Design the body of a closed encoder unit that sits in the rear of a servo motor. Heights are from the floor of the motor's recess.

The recess is 70 mm across and 8 mm deep, with four M3 threads at radius 30.4, 90° apart. The spindle runs in two bearings, 10 x 15 x 4, at 2.5 to 6.5 mm and 7 to 11 mm. They are glued in while 10 N pulls their inner rings together, so the outer rings need something to push against. A 36 mm glass disc turns at 12.3 to 12.8 mm. The circuit board is 50 mm across, with three M2.5 screws at radius 22, 120° apart, and its lower face belongs at 15.2 mm. The sensor on it allows 0.25 mm of error in its gap to the disc, and 0.4 mm sideways. A cover reaches down into the recess to 6 mm; it leaves 66.8 mm of diameter there, 65.7 mm at 16 mm and 51 mm under its roof at 20 mm.

It runs at about 80 °C. Build rate: 20,000 a year.

The sensor's gap depends on where the bearings stop and where the board sits, so both belong in one piece and one chucking. I cast a cup in A380 and turn those faces together.

Between the two bearing seats, 15.02 mm in diameter, stands a shoulder 0.5 mm wide and open to 13.8 mm. The outer rings push against it from both sides, so it carries the 10 N and fixes the disc's height. The rear bearing goes in from above and the front one from below.

The hub is 20 mm across. Round it the cup's wall runs from radius 23.3 to 26.3 and ends in a 50.1 mm pilot for the board, which closes the cup against dust. Three 5.4 mm posts merge with the wall and take the board's screws, about 1 mm clear of the disc.

A 2.5 mm flange, turned to 69.94 mm, centres the unit in the recess and holds the four screws.

The model, in CadQuery:

```python
"""Encoder base.

The part stands on z = 0, the floor of the motor's recess. Constants ending in _Z count from the motor's mounting face instead, where that floor lies at RECESS_Z.
"""

from math import cos, radians, sin, tan
import cadquery as cq

REAR_Z = 103.5
STOCK = 0.6
CORE_DRAFT = 2.5
LEAD_IN = 0.5
DIAGONALS = (45, 135, 225, 315)
RECESS_Z = 95.5
HUB_BEARING, HUB_BEARING_Z, HUB_BEARING_BOND = (10, 15, 4), (98, 102.5), 0.02  # two 6700, bonded against the base's shoulder between them, under a preload of 10 N on the front inner ring
HUB_LANDS = (11.4, 13.8)  # the shoulders for their inner and outer rings
DISC_Z = 107.8
DISC_T = 0.5
BASE_D, BASE_T, BASE_SCREW_R = 69.94, 2.5, 30.4
BASE_HUB_R, BASE_WALL_R = 10, (23.3, 26.3)
POST_R, POST_D, POST_ANGLES = 22, 5.4, (60, 180, 300)
CHIP_T = 0.9
SENSOR_GAP = 1.5
BOARD_D = 50
BOARD_PLAY = 0.1
BOARD_Z = DISC_Z + DISC_T + SENSOR_GAP + CHIP_T
BASE_END_Z = BOARD_Z + 0.8
PITCH = {2.5: 0.45, 3: 0.5, 4: 0.7, 5: 0.8}
CLEARANCE = {2.5: 2.9, 3: 3.4, 4: 4.5, 5: 5.5}
POST_THREAD = 5.5


def polar(r, angle):
    return (r * cos(radians(angle)), r * sin(radians(angle)))


def ring_of(r, angles, z):
    return [(*polar(r, angle), z) for angle in angles]


def lean(height, angle):
    return height * tan(radians(angle))


def turned(*points):
    """A round piece whose half section runs through points (r, z) or (r, z, fillet radius)."""
    outline = [p[:2] for p in points]
    section = cq.Sketch().polygon(outline + outline[:1])
    for r, z, radius in [p for p in points if len(p) == 3]:
        section = section.reset().vertices(cq.selectors.NearestToPointSelector((r, z, 0))).fillet(radius)
    return cq.Workplane("XZ").placeSketch(section).revolve(360, (0, 0, 0), (0, 1, 0))


def tapped_hole(d, depth):
    """A blind tapped hole below the origin, drilled three pitches deeper than its thread."""
    r, floor = (d - PITCH[d]) / 2, -depth - 3 * PITCH[d]
    return turned((0, 0), (d / 2, 0), (d / 2, -depth), (r, -depth), (r, floor), (0, floor - lean(r, 20)))


def room_section(inset):
    """The room inside the wall and around the posts, drawn in by inset on all sides."""
    return (
        cq.Sketch()
        .circle(BASE_WALL_R[0] - inset)
        .push([polar(POST_R, angle) for angle in POST_ANGLES])
        .circle(POST_D / 2 + inset, mode="s")
        .reset()
        .clean()
        .vertices()
        .fillet(1.6 - inset)
    )


def base_casting():
    """A cup with three posts in its wall and the bearings' hub in its middle; z = 0 is its underside as machined."""
    top, hub_top = BASE_END_Z - RECESS_Z + STOCK, HUB_BEARING_Z[1] + HUB_BEARING[2] - RECESS_Z
    rim, outer, bore = BASE_D / 2 + STOCK, BASE_WALL_R[1], HUB_LANDS[1] / 2 - STOCK
    mouth = room_section(0)
    floor = room_section(lean(top - BASE_T, CORE_DRAFT)).moved(cq.Location(cq.Vector(0, 0, BASE_T - top)))
    room = (
        cq.Workplane("XY", origin=(0, 0, top))
        .placeSketch(mouth, floor)
        .loft()
        .faces("<Z")
        .edges()
        .fillet(0.6)
    )
    casting = (
        turned((0, -STOCK), (rim + 0.1, -STOCK), (rim, BASE_T), (outer + 0.3, BASE_T, 0.8), (outer, top), (0, top))
        .cut(room)
        .union(turned((0, 0), (BASE_HUB_R + 2, 0), (BASE_HUB_R + 2, BASE_T), (BASE_HUB_R + 0.4, BASE_T, 1), (BASE_HUB_R, hub_top), (0, hub_top)))
        .cut(cq.Workplane(obj=cq.Solid.makeCone(bore - 0.2, bore + 0.6, hub_top + STOCK, cq.Vector(0, 0, -STOCK))))
    )
    for place in ring_of(BASE_SCREW_R, DIAGONALS, -STOCK):
        hole = cq.Solid.makeCone(CLEARANCE[3] / 2, CLEARANCE[3] / 2 + 0.25, BASE_T + STOCK, cq.Vector(*place))
        casting = casting.cut(cq.Workplane(obj=hole))
    return casting


def base_pilot_line():
    """The board's pilot and seat, from the wall's end inward."""
    r, top, seat = (BOARD_D + BOARD_PLAY) / 2, BASE_END_Z - RECESS_Z, BOARD_Z - RECESS_Z
    return [(BASE_WALL_R[1] + 1, top), (r + 0.3, top), (r, top - 0.3), (r, seat), (POST_R - POST_D, seat)]


def base_bore_line():
    """The seats of both bearings and the shoulder between them, from the hub's end to the underside."""
    r, land = (HUB_BEARING[1] + HUB_BEARING_BOND) / 2, HUB_LANDS[1] / 2
    front, rear = HUB_BEARING_Z[0] + HUB_BEARING[2] - RECESS_Z, HUB_BEARING_Z[1] - RECESS_Z
    top = rear + HUB_BEARING[2]
    return [(r + 0.3, top), (r, top - 0.3), (r, rear), (land, rear), (land, front), (r, front), (r, LEAD_IN), (r + LEAD_IN, 0)]


def base_rim_line():
    """The pilot in the rear bracket's recess, from the underside up."""
    return [(BASE_D / 2 - LEAD_IN, 0), (BASE_D / 2, LEAD_IN), (BASE_D / 2, BASE_T + 0.5)]


pilot, bore, rim, far = base_pilot_line(), base_bore_line(), base_rim_line(), BASE_D / 2 + 2
base = (
    base_casting()
    .cut(turned(*pilot, (bore[0][0], pilot[-1][1]), *bore, (0, -1), (0, REAR_Z), (pilot[0][0], REAR_Z)))
    .cut(turned((0, 0), *rim, (far, rim[-1][1]), (far, -1), (0, -1)))
)
for place in ring_of(POST_R, POST_ANGLES, BOARD_Z - RECESS_Z):
    base = base.cut(tapped_hole(2.5, POST_THREAD).translate(place))

result = base
```
